Background: this is the main housing of a rail socket for a plug-in 220 V timer. Heights are from the mounting plane, positions from the plug's axis.

- Plug: eight 2.36 mm pins on a 17.45 mm circle; post 8 x 15 mm with a 2.2 mm key reaching 5.1 mm from the axis. The timer stops at height 21.
- Eight contact strips, loaded from behind. Their pads, 8.1 x 6.4 x 0.4 mm, lie on 1.6 mm nut plates of the same outline, pad tops at 10.7, in two rows at ±21, pitch 9.4. M3.5 screws carry 6.6 mm square washers.
- A back cover 36.45 mm wide closes the body at height 5.2, with four 2.2 x 9.5 tapping screws at (±15.5, ±9.6).
- Mounting: two M4 screws at ±16.5 with 9 mm washers, or a 35 mm rail with its front at height 4.
- A latch slides at the lower end; stop it at rest and after 1.6 mm.
- Optional hold-down hooks at the sides.
- 250 V between neighbouring strips; V-0; 50 °C.
- Room: 45 mm wide. 100,000 a year.

Eight live strips must lie apart in one housing and be loaded from behind, so I mould it in PBT-GF30 V0, open at the back.

Each strip gets its own chamber between 1.2 mm barriers. At its end the pocket is 8.4 mm wide, but the bay above is only 7.2. Pad and nut therefore sit under two ledges and cannot lift or turn. Neighbouring pockets keep 9.4 - 8.4 = 1.0 mm of solid wall.

The boss is 26 mm across and stands at 21. Its post hole is 8.5 mm and its pin holes 2.8 mm, countersunk to lead the pins in. Sleeves close off the post and the fixing screws; the screw seats are 9.3 mm wide for the washers.

At the lower end, two posts stop the latch at rest and two more stop its pull. A slope on the first pair loads the latch's spring during assembly. Side pockets with catches take the optional hooks. The outline is 40 x 52 mm.

The model, in FreeCAD:

```python
"""Socket body."""

from math import atan2, cos, degrees, dist, radians, sin, tan

import FreeCAD as App
import Part
from FreeCAD import Vector

DRAFT, SHUT_OFF = 0.5, 3
WALL = 1.5
PLAY = 0.15
PIN_CIRCLE = 17.45
POST_D = 8
KEY_W = 2.2
KEY_R = 5.1
PINS = [(PIN_CIRCLE / 2 * sin(radians(22.5 + 45 * k)), -PIN_CIRCLE / 2 * cos(radians(22.5 + 45 * k))) for k in range(8)]
SOCKET_W, SOCKET_H, SOCKET_Z, BOSS_D, BOSS_Z = 40, 52, 18, 26, 21
ROOM_W, ROOM_H, END_WALL, BARRIER_T = 35, 31.8, 1.4, 1.2
FIX_PITCH, FIX_D, FIX_SEAT_W, FIX_SEAT_D, FIX_SEAT_Z, FIX_WALL = 33, 4.5, 7.8, 9.3, 15.4, 0.9
FLUTE_Y, FLUTE_D, DIMPLE_D, DIMPLE_DEPTH = 23.1, 1.7, 1.2, 0.4
POCKET_Y, POCKET_W, POCKET_Z, POCKET_DEPTH, CATCH_H, CATCH_DEPTH = 9.6, 6.2, 10, 0.9, 1.8, 1.6
TIE_X = 15.5
TIE_D = 2.2
TIE_L = 9.5
TIES = [(i * TIE_X, j * POCKET_Y) for i in (-1, 1) for j in (-1, 1)]
RAIL_W = 35.3
RAIL_Z = 4
FLOOR_Z = 5.2
FOOT_RIB_Y = 7
FOOT_RIB_W = 3.6
BAY_PITCH, BAY_Y, BAY_W, MOUTH_W, MOUTH_Z = 9.4, 21, 7.2, 6, 8
NUT_W = 8.1
NUT_L = 6.4
COVER_W = 3 * BAY_PITCH + NUT_W + PLAY
BAYS = [(column * BAY_PITCH, row * BAY_Y) for column, row in
        [(0.5, -1), (1.5, -1), (1.5, 1), (0.5, 1), (-0.5, 1), (-1.5, 1), (-1.5, -1), (-0.5, -1)]]
STRIP_T = 0.4
STRIP_Z = 10.3
LINK_W = 3
LINK_Y = 15.4
BAY_Z = STRIP_Z + STRIP_T
LINKS = [(pin, (x, y * LINK_Y / BAY_Y)) for pin, (x, y) in zip(PINS, BAYS)]
LATCH_W = 18.4
LATCH_Z = 0.7
FLANGE_Z = 2.5
STOP_X, STOP_W, PULL_STOP_X, PULL_STOP_W = 6.4, 2.4, 10, 1.1
SPRING_PRELOAD = 0.5

Z_AXIS = Vector(0, 0, 1)


def drafted_box(x, y, width, height, z, amount, angle=DRAFT, rotation=0, lean=(1, 1)):
    """Extrudes a centred rectangle along Z, with sides that lean in as they leave it."""
    inset = abs(amount) * tan(radians(angle))
    w, h = width / 2, height / 2
    w2, h2 = w - inset * lean[0], h - inset * lean[1]
    box = Part.makeWedge(-w, 0, -h, -h2, -w2, w, abs(amount), h, h2, w2)
    upright = App.Rotation(Vector(1, 0, 0), 90 if amount > 0 else -90)
    box.Placement = App.Placement(Vector(x, y, z), App.Rotation(Z_AXIS, rotation) * upright)
    return box


def drafted_disc(x, y, radius, z, amount, angle=DRAFT, start=0, span=360):
    """Extrudes a circle, or a sector of it, along Z, with a side that leans in as it leaves it."""
    end = radius - abs(amount) * tan(radians(angle))
    if amount > 0:
        cone = Part.makeCone(radius, end, amount, Vector(x, y, z), Z_AXIS, span)
    else:
        cone = Part.makeCone(end, radius, -amount, Vector(x, y, z + amount), Z_AXIS, span)
    return cone.rotated(Vector(x, y, 0), Z_AXIS, start)


def with_opposite(shapes):
    """The shapes, and copies of them turned half round about the socket's axis."""
    return shapes + [shape.rotated(Vector(0, 0, 0), Z_AXIS, 180) for shape in shapes]


def wall_between(start, end, z, amount):
    """A barrier or rib."""
    (x0, y0), (x1, y1) = start, end
    return drafted_box((x0 + x1) / 2, (y0 + y1) / 2, dist(start, end), BARRIER_T, z, amount,
                       rotation=degrees(atan2(y1 - y0, x1 - x0)))


def socket_room():
    """The inside of the socket body: a chamber for each strip, ending in the pocket of its pad and nut"""
    roof = BOSS_Z - WALL
    down = FLOOR_Z - roof
    # The pockets are wider than bay and mouth, so pad and nut lie under two ledges and behind the end wall
    pockets = Part.Compound([drafted_box(x, y, NUT_W + 2 * PLAY, NUT_W, FLOOR_Z, BAY_Z - FLOOR_Z) for x, y in BAYS])
    pockets = pockets.common(Part.Compound([
        drafted_box(0, y, SOCKET_W, NUT_L + PLAY, BAY_Z, FLOOR_Z - BAY_Z, -SHUT_OFF) for y in (-BAY_Y, BAY_Y)]))
    chambers = [drafted_box(i * BAY_PITCH, 0, LINK_W + 2 * PLAY, 2 * BAY_Y, FLOOR_Z, BAY_Z - FLOOR_Z)
                for i in (-1.5, -0.5, 0.5, 1.5)]
    chambers.append(drafted_box(0, 0, ROOM_W, ROOM_H, FLOOR_Z, SOCKET_Z - WALL - FLOOR_Z))
    chambers.append(drafted_disc(0, 0, BOSS_D / 2 - WALL + PLAY, FLOOR_Z, roof - FLOOR_Z))
    room = pockets.multiFuse(chambers).removeSplitter()

    # Sleeves round the post and the seats of the fixing screws, bosses for the cover's screws
    fix_x = FIX_PITCH / 2
    sleeve_w, sleeve_h = FIX_PITCH - BOSS_D + 2 * WALL, FIX_SEAT_W + 2 * FIX_WALL
    corner_x, corner_y = fix_x - sleeve_w / 2 + FIX_WALL, sleeve_h / 2 - FIX_WALL
    sleeves = [
        drafted_disc(fix_x, 0, FIX_SEAT_D / 2 + FIX_WALL, roof, down),
        drafted_box(fix_x, 0, sleeve_w, sleeve_h - 2 * FIX_WALL, roof, down, lean=(1, 0)),
        drafted_box(fix_x, 0, sleeve_w - 2 * FIX_WALL, sleeve_h, roof, down, lean=(0, 1)),
        drafted_disc(corner_x, corner_y, FIX_WALL, roof, down, start=90, span=90),
        drafted_disc(corner_x, -corner_y, FIX_WALL, roof, down, start=180, span=90),
    ]
    for y in (-POCKET_Y, POCKET_Y):
        # Round towards the room, and running into its side wall
        sleeves.append(drafted_disc(TIE_X, y, TIE_D + 0.1, roof, down, start=90, span=180))
        sleeves.append(drafted_box(TIE_X + 2, y, 4, 2 * TIE_D + 0.2, roof, down, lean=(0, 1)))
    room = room.cut(with_opposite(sleeves))
    room = room.cut(drafted_disc(0, 0, POST_D / 2 + WALL, roof, down))
    room = room.cut(drafted_box(0, -KEY_R, KEY_W + 2.4, 2.8, roof, down))

    # Barriers between the strips, and a post over each strip
    barriers = [((-ROOM_W / 2, 0), (ROOM_W / 2, 0)), ((0, -LINK_Y - 1), (0, LINK_Y + 1))]
    for i, j in (1, 1), (1, -1), (-1, 1), (-1, -1):
        barriers += [((0, 0), (6.7 * i, 6.7 * j)), ((6.3 * i, 6.1 * j), (BAY_PITCH * i, (LINK_Y + 1) * j))]
    for start, end in barriers:
        room = room.cut(wall_between(start, end, roof, down))
    room = room.cut([drafted_disc(0.4 * pin[0] + 0.6 * end[0], 0.4 * pin[1] + 0.6 * end[1], WALL / 2, roof, BAY_Z - roof)
                     for pin, end in LINKS])

    # Pilot holes
    room = room.multiFuse([drafted_disc(x, y, 0.95, FLOOR_Z, TIE_L) for x, y in TIES])
    return room.removeSplitter()


upper = drafted_box(0, 0, SOCKET_W, SOCKET_H, FLOOR_Z, SOCKET_Z - FLOOR_Z)
upper = upper.makeChamfer(2, [e for e in upper.Edges
                              if e.BoundBox.ZMin > SOCKET_Z - 0.01 and e.BoundBox.XLength > SOCKET_W / 2])
body = upper.fuse(drafted_box(0, 0, SOCKET_W, SOCKET_H, FLOOR_Z, -FLOOR_Z))
for height in SOCKET_Z - FLOOR_Z, -FLOOR_Z:
    body = body.cut(with_opposite([drafted_disc((SOCKET_W + 0.3) / 2, y, FLUTE_D / 2, FLOOR_Z, height, -DRAFT)
                                   for y in (-FLUTE_Y, FLUTE_Y)]))

# Seats of the fixing screws, and the boss that the timer stops on
body = body.cut(drafted_box(0, 0, SOCKET_W + 2, FIX_SEAT_W, SOCKET_Z, FIX_SEAT_Z - SOCKET_Z))
body = body.fuse(drafted_disc(0, 0, BOSS_D / 2, FIX_SEAT_Z, BOSS_Z - FIX_SEAT_Z)).removeSplitter()
# room for an ISO 7045 M4 head on an ISO 7089 washer
body = body.cut(with_opposite([drafted_disc(FIX_PITCH / 2, 0, FIX_SEAT_D / 2, BOSS_Z, FIX_SEAT_Z - BOSS_Z)]))
body = body.cut(socket_room())

# Terminal bays and their mouths
columns = [i * BAY_PITCH for i in (-1.5, -0.5, 0.5, 1.5)]
body = body.cut([drafted_box(x, y, BAY_W, BAY_W + 2, SOCKET_Z, BAY_Z - SOCKET_Z)
                 for x in columns for y in (-BAY_Y - 1, BAY_Y + 1)])
body = body.cut([drafted_box(x, y, MOUTH_W, 4, BAY_Z, MOUTH_Z - BAY_Z)
                 for x in columns for y in (-SOCKET_H / 2, SOCKET_H / 2)])

# Octal socket, IEC 60067
body = body.cut(drafted_disc(0, 0, POST_D / 2 + 0.25, BOSS_Z, FLOOR_Z - BOSS_Z, start=-90))
body = body.cut(drafted_box(0, -(KEY_R + 0.3) / 2, KEY_W + 0.5, KEY_R + 0.3, BOSS_Z, FLOOR_Z - BOSS_Z))
sink = (1.65 - 1.4) / tan(radians(82 / 2))
body = body.cut([Part.makeCylinder(1.4, WALL, Vector(x, y, BOSS_Z - WALL)) for x, y in PINS])
body = body.cut([Part.makeCone(1.4, 1.65, sink, Vector(x, y, BOSS_Z - sink)) for x, y in PINS])

# Fixing holes, M4
body = body.cut(with_opposite([drafted_disc(FIX_PITCH / 2, 0, FIX_D / 2 + 0.09, FIX_SEAT_Z, FLOOR_Z - FIX_SEAT_Z)]))
body = body.cut(with_opposite([
    Part.makeCylinder(FIX_D / 2 + 0.09, FLOOR_Z - RAIL_Z, Vector(-FIX_PITCH / 2, 0, RAIL_Z))]))

# Seat of the back cover, open at the latch's end
body = body.cut(drafted_box(0, -END_WALL, COVER_W + 0.35, SOCKET_H + 0.2, 0, FLOOR_Z))

# Stop posts of the latch, with a lead-in that loads its spring
stop_y = (END_WALL - SOCKET_H) / 2
body = body.multiFuse([drafted_box(x, stop_y, STOP_W, END_WALL, FLOOR_Z, LATCH_Z - FLOOR_Z) for x in (-STOP_X, STOP_X)])
lead_y = END_WALL - SOCKET_H / 2
lead_in = Part.Face(Part.makePolygon([
    Vector(-LATCH_W / 2, lead_y, LATCH_Z),
    Vector(-LATCH_W / 2, lead_y, LATCH_Z + 1.4),
    Vector(-LATCH_W / 2, lead_y - SPRING_PRELOAD - 0.2, LATCH_Z),
    Vector(-LATCH_W / 2, lead_y, LATCH_Z),
]))
body = body.cut(lead_in.extrude(Vector(LATCH_W, 0, 0)))
body = body.multiFuse([drafted_box(x, stop_y, PULL_STOP_W, END_WALL, FLOOR_Z, FLANGE_Z + PLAY - FLOOR_Z)
                       for x in (-PULL_STOP_X, PULL_STOP_X)])

# Rail recess between the feet, IEC 60715 TH35
recess = drafted_box(0, 0, SOCKET_W + 2, RAIL_W + 0.1, 0, RAIL_Z)
recess = recess.cut([drafted_box(0, y, SOCKET_W + 4, FOOT_RIB_W, 0, RAIL_Z, -DRAFT) for y in (-FOOT_RIB_Y, FOOT_RIB_Y)])
body = body.cut(recess)

# Pockets and catches for hold-down hooks
pockets = [(-SOCKET_W / 2, POCKET_Y), (SOCKET_W / 2, -POCKET_Y)]
for x, y in pockets:
    for depth, height in (POCKET_DEPTH, SOCKET_Z), (CATCH_DEPTH, CATCH_H):
        body = body.cut(Part.makeBox(2 * depth, POCKET_W, height, Vector(x - depth, y - POCKET_W / 2, POCKET_Z)))

# Two dimples in the upper end
body = body.cut([Part.makeCylinder(DIMPLE_D / 2, DIMPLE_DEPTH, Vector(x, SOCKET_H / 2, FLOOR_Z), Vector(0, -1, 0))
                 for x in (-BAY_PITCH, BAY_PITCH)])

result = body.removeSplitter()
Part.show(result)
```
